Two parallel sleeves, 300 a year, carry the lifting carriage of a glass robot up and down its guide rods.

For one sleeve, with heights from the rod's lower end:
- Rod: 30 mm diameter, ground and chromed, 620 mm long between end plates.
- Bushes: wrapped, PTFE-lined, 30 mm bore, 34 mm outside, 30 mm long.
- Carriage plate: its flat rear face lies 22.5 mm in front of the rod's axis and spans heights 127 to 397 in the middle position. Your sleeve is joined to it.
- Travel from there: 120 mm down, 80 mm up.
- A cylinder's surface lies 33 mm to one side of the rod's axis, a slide plate 29 mm to the other.

The pane tips each sleeve with 0.85 kN m. Speed is 25 mm/s. Dust and rain get in. The carriage must not jam.

What makes a carriage jam is a short guide under a tipping load, so length comes first. At 220 mm, with a bush near each end, the bushes' centres lie 176 mm apart. Each then takes 0.85 / 0.176 = 4.8 kN: 5.4 MPa of pressure, and some 0.48 kN of drag at a friction of 0.1. In the middle position the sleeve spans heights 132 to 352, so at the lowest it still clears the lower end plate by 12 mm.

The outside is 45 mm, so the sleeve just touches the carriage plate along a line and can be welded on both sides of it. More than 10 mm stays free to the cylinder and 6 mm to the slide plate.

It is turned from heavy S355 tube. Seats of 34 mm, 30 mm long, are bored in line after welding, with a wider one for a wiper outside each. Between the bushes the bore is 32 mm, which clears the rod and gives each bush a shoulder.

Grit can jam a carriage too, and nothing would keep it out of bushes that sat flush with the sleeve's ends. So each end has a seat of 40 mm, 7 mm deep, for a pressed-in rod wiper 30 x 40 x 7/10, with 2.5 mm of wall round it. The bush sits 7 mm further in, so that its 34 mm seat ends 37 mm from the sleeve's end. That brings the bushes' centres 14 mm closer together and adds 8% to their load. The wiper's lip points outward and stands 3 mm proud, so at the lowest it clears the lower end plate by 9 mm.

The rods' designer is asked for a lead-in on the rods' ends, 3 mm long at 20 degrees, so that they don't cut the lips as they enter.

The part in CadQuery (millimetres):

```python
"""Carriage sleeve. z runs up the rod's axis from the sleeve's lower end, which is at height 132 in the middle position."""

import cadquery as cq

GUIDE_BUSH_L = 30
GUIDE_BUSH_WALLS = 4
GUIDE_D = 30
SLEEVE_D = 45
SLEEVE_BORE = 32
SLEEVE_L = 220
WIPER_D, WIPER_L = 40, 7                   # the rod wiper's seat in each end; the bush sits behind it


def make_carriage_sleeve():
    seat, bore = (GUIDE_D + GUIDE_BUSH_WALLS) / 2, SLEEVE_BORE / 2
    wiper, shoulder = WIPER_D / 2, WIPER_L + GUIDE_BUSH_L
    # (radius, z) of the lower end, from the bore out to the outside; the upper end mirrors it
    lower = [
        (bore, shoulder),
        (seat, shoulder),
        (seat, WIPER_L + 0.5),
        (seat + 0.5, WIPER_L),
        (wiper, WIPER_L),
        (wiper, 0.5),
        (wiper + 0.5, 0),
        (SLEEVE_D / 2 - 1, 0),
        (SLEEVE_D / 2, 1),
    ]
    upper = [(r, SLEEVE_L - z) for r, z in reversed(lower)]
    return (
        cq.Workplane("XZ")
        .polyline(lower + upper)
        .close()
        .revolve(360, (0, 0, 0), (0, 1, 0))
    )


result = make_carriage_sleeve()
```
